The thruster of a pool robot needs a housing that holds its motor and fixes it to the hull. Datum: the shaft's axis, with z = 0 where the rear cap seats, z positive astern, x toward the hull wall.

- Hull wall at x 37: 2.9 mm screws at z -11 and -22, 3 mm dowels, 3 long, at z -4 and -28.5.
- Potted stator, bonded in: 30 across, z -27 to -5.
- Front bush: 5.5 H7 seat, 9.5 flange bearing on z -33, 4 long overall.
- Cap: a 31.2 spigot enters 4.5; 2.2 mm screws 20.2 either side of the axis, across x.
- A 3 mm lead leaves forward at x 9.
- A box floor lies 23 above the axis ahead of z -27.

Thrust is about 3 N either way, peak torque 0.025 N m. The inside is flooded with chlorinated or salt water. 40,000 a year.

Nothing here has to be dry, because the stator is potted. The housing's real task is to keep stator and bush on one axis. I mould it in ASA as a single piece: a body 36 mm across and 43 long with a rounded nose, and a strut out to the hull wall.

The cavity tapers to 30.1 mm at the stator's front edge, which centres it, and four ribs stop it at z -27. The taper also frees the core and leaves room for glue. The bush sits in a boss behind the nose. Moulding won't hold H7, so the seat is cored at 5.3 mm and reamed to 5.5.

The strut is 10.8 mm thick but hollow, so its 2.2 mm sides don't sink; the last 6 mm before the wall stay solid for two screws and two dowel holes. 3 N of thrust is little for that. The solid end is nearly three walls thick and will sink a little, out of sight under the hull. Two small posts beside the mouth take the cap's screws. Plain round posts would barely touch the body: they would overlap it by 0.3 mm at the mouth and part from it 7.8 mm down, which leaves a slit under 0.1 mm that no mould steel can form. So each post has a web to the body, as wide as the post (5 mm) and down its full 10 mm.

The model, in CadQuery:

```python
"""Motor pod. The motor's housing; its strut points to +x. A cone centres the stator's front edge on four ribs."""

import math
import cadquery as cq

WALL = 2.2
DRAFT = 1.0
RIB_DRAFT = 0.6
INSIDE_R = WALL / 2
PILOT = 2.4
PILOT_DEPTH = 9
SMALL_PILOT = 1.8
SCREW_RIB = 6  # length of the strut's solid end, which takes the screws
DOWEL, DOWEL_LENGTH = 3, 3  # on the hull wall; they place the pod before its screws go in
LEAD_D = 3
WALL_Y = 115  # the hull wall, from the hull's middle; the shaft's axis is THRUSTER_AT[1] from there
THRUSTER_AT = (243, 78, 37)
POD_R, POD_LENGTH, POD_EAR, POD_LEAD, POD_SCREWS, POD_DOWELS = 18, 43, 20.2, 9, (-11, -22), (-4, -28.5)
STATOR_D = 30
STATOR_Z = (-27, -5)
BUSH_D = 5.5
BUSH_Z = (-33, 22)
BUSH_CORED, BUSH_SEAT_DEPTH = 5.3, 5  # the seats are cored small and reamed to H7
UP = (0, 0, 1)
DOWN = (0, 0, -1)
AHEAD = (-1, 0, 0)


def lean(depth, draft=DRAFT):
    return abs(depth) * math.tan(math.radians(draft))


def pad(u0, u1, v0, v1, start, end, draft=DRAFT, r=0):
    """A rectangle, with corners of radius r, lofted from height start to end, tapering by draft."""
    by = lean(end - start, draft)
    base = cq.Sketch().rect(u1 - u0, v1 - v0)
    tip = cq.Sketch().rect(u1 - u0 - 2 * by, v1 - v0 - 2 * by)
    if r:
        base = base.vertices().fillet(r)
        tip = tip.vertices().fillet(r - by)
    return (
        cq.Workplane("XY", origin=((u0 + u1) / 2, (v0 + v1) / 2, start))
        .placeSketch(base, tip.moved(cq.Location(cq.Vector(0, 0, end - start))))
        .loft(ruled=True)
    )


def peg(at, way, d, length, draft=DRAFT):
    """A round boss or hole of diameter d at its start, tapering by draft."""
    return cq.Solid.makeCone(d / 2, d / 2 - lean(length, draft), length, cq.Vector(at), cq.Vector(way))


def pilot(at, way, depth=PILOT_DEPTH, d=PILOT):
    """The cored hole for a thread-forming screw that enters at `at`."""
    return peg(cq.Vector(at) - cq.Vector(way) * 0.3, way, d, depth + 0.3, RIB_DRAFT)


def bore(at, way, d, length):
    """A plain round hole or shank."""
    return cq.Solid.makeCylinder(d / 2, length, cq.Vector(at), cq.Vector(way))


def dowel_hole(at, way):
    return bore(cq.Vector(at) - cq.Vector(way) * 0.3, way, DOWEL + 0.1, DOWEL_LENGTH + 0.8)


def pod_body(depth):
    r, top, nose = POD_R - depth, depth / 4, -POD_LENGTH + depth
    tilt = math.atan2(0.9, top - nose)
    setback = (14 - depth) / math.tan(math.pi / 4 + tilt / 2)  # from the nose's corner to the ends of its arc
    return (
        cq.Workplane("XZ")
        .moveTo(0, top)
        .lineTo(r, top)
        .lineTo(r - 0.9 + setback * math.sin(tilt), nose + setback * math.cos(tilt))
        .tangentArcPoint((r - 0.9 - setback, nose), relative=False)
        .lineTo(0, nose)
        .close()
        .revolve(360, (0, 0, 0), (0, 1, 0))
    )


reamed = True

reach, front = WALL_Y - THRUSTER_AT[1], STATOR_Z[0]
cone = peg((0, 0, front - 20), UP, STATOR_D + 0.1 - 2 * lean(20, 3), 60, -3)
strut_room = (
    pad(POD_R + 0.2, reach - SCREW_RIB, -3.2, 3.2, 0.5, -30, RIB_DRAFT)
    .edges("not >Z")
    .fillet(INSIDE_R)
)

pod = pod_body(0).union(pad(10, reach, -5.4, 5.4, 0, -32.2, RIB_DRAFT, r=1))
pod = pod.union(pad(-2.5, 2.5, -POD_EAR - 2.5, POD_EAR + 2.5, 0, -10, r=2.45))  # both posts for the cap's screws, with webs as wide as they are; the cavity is cut from it below
pod = pod.cut(pod_body(WALL).intersect(cq.Workplane(obj=cone))).cut(strut_room)
pod = pod.union(cq.Workplane(obj=peg((0, 0, -POD_LENGTH + 1), UP, BUSH_D + 4.4, POD_LENGTH - 1 + BUSH_Z[0])))

rib = (
    pad(4, POD_R, -0.75, 0.75, -POD_LENGTH, front - 7, RIB_DRAFT)
    .union(pad(11, POD_R, -0.8, 0.8, -POD_LENGTH, front, RIB_DRAFT))
    .intersect(pod_body(WALL / 2))
)
for angle in (45, 135, 225, 315):
    pod = pod.union(rib.rotate((0, 0, 0), (0, 0, 1), angle))

pod = pod.cut(bore((0, 0, BUSH_Z[0]), DOWN, BUSH_CORED, BUSH_SEAT_DEPTH + 2.5))
if reamed:
    pod = pod.cut(bore((0, 0, BUSH_Z[0]), DOWN, BUSH_D, BUSH_SEAT_DEPTH))
for side in (1, -1):
    pod = pod.cut(pilot((0, side * POD_EAR, 0), DOWN, 8.3, SMALL_PILOT))
for z in POD_SCREWS:
    pod = pod.cut(pilot((reach, 0, z), AHEAD, 8))
for z in POD_DOWELS:
    pod = pod.cut(dowel_hole((reach, 0, z), AHEAD))
pod = pod.cut(peg((POD_LEAD, 0, STATOR_Z[0] - 5), DOWN, LEAD_D + 1, 14, RIB_DRAFT))

result = pod
```
